An 8 kg table leaf is stored flat inside the table frame. Design the supports it lies on and slides along: two per table, 600 a year.

They stand on two cross bearers, each 60 mm wide, with centre lines 550 mm apart. Measured up from the bearers' top faces, the leaf's underside is at 22 mm, and a 2 mm soft lining goes directly beneath it.

The leaf comes out lengthwise, at right angles to the bearers, with its tail dragging on the supports. Under the leaf hang a peg and foot within 25 mm of the table's centre line, and more feet from 225 mm outward. These must pass freely.

A 4 mm screw comes up through the middle of each bearer, 125 mm either side of the centre line, and reaches 14 mm above it. The place is dry and indoors, and out of sight when the leaf is stowed.

The tail drags lengthwise, so the support is one continuous strip in that direction, with no crosswise edge to catch it. At 610 mm it covers both bearers to their outer edges.

Height is 20 mm, which leaves 2 mm for the lining. The strip is 40 mm wide and centred on the screws. It therefore lies between 105 and 145 mm from the centre line, well clear of the peg and the feet.

It is stiff enough in oak: the whole leaf's 80 N in the middle of one strip bends it by about 1 mm.

Two 2.8 mm pilot holes in the underside, 550 mm apart and 15 mm deep, take the screws and leave 5 mm of wood above. The long edges are rounded to 1.5 mm. The strip is sawn from a moulded section and drilled in a jig.

The part in CadQuery (millimetres):

```python
"""Leaf rest."""

import cadquery as cq

LENGTH = 1400
HEIGHT = 750
PANEL_T = 20
LEAF_W = 600
GAP = 8  # between top and frame
TOP_Z = HEIGHT - PANEL_T
FRAME_Z = TOP_Z - GAP
LEAF_Z = 680
LAID_X = (LENGTH - LEAF_W) / 2  # middle of the leaf in use
FELT_T = 2
APRON_H = 80
APRON_R = 1.5
BLOCK_PILOT = 2.8
BEARER_X, BEARER_W, BEARER_T = (-150, LAID_X), 60, 16
BEARER_Z = FRAME_Z - APRON_H + BEARER_T / 2
REST_W = 40
REST_X, REST_L = sum(BEARER_X) / 2, BEARER_X[1] - BEARER_X[0] + BEARER_W
REST_H = LEAF_Z - FELT_T - BEARER_Z - BEARER_T / 2
PILOT_DEPTH = 15
REST_HOLES = [(x - REST_X, 0) for x in BEARER_X]

rest = (
    cq.Workplane("XY")
    .box(REST_L, REST_W, REST_H, centered=(True, True, False))
    .edges("|X")
    .fillet(APRON_R)
    .faces("<Z")
    .workplane(origin=(0, 0, 0))
    .pushPoints(REST_HOLES)
    .hole(BLOCK_PILOT, PILOT_DEPTH)
)

result = rest
```
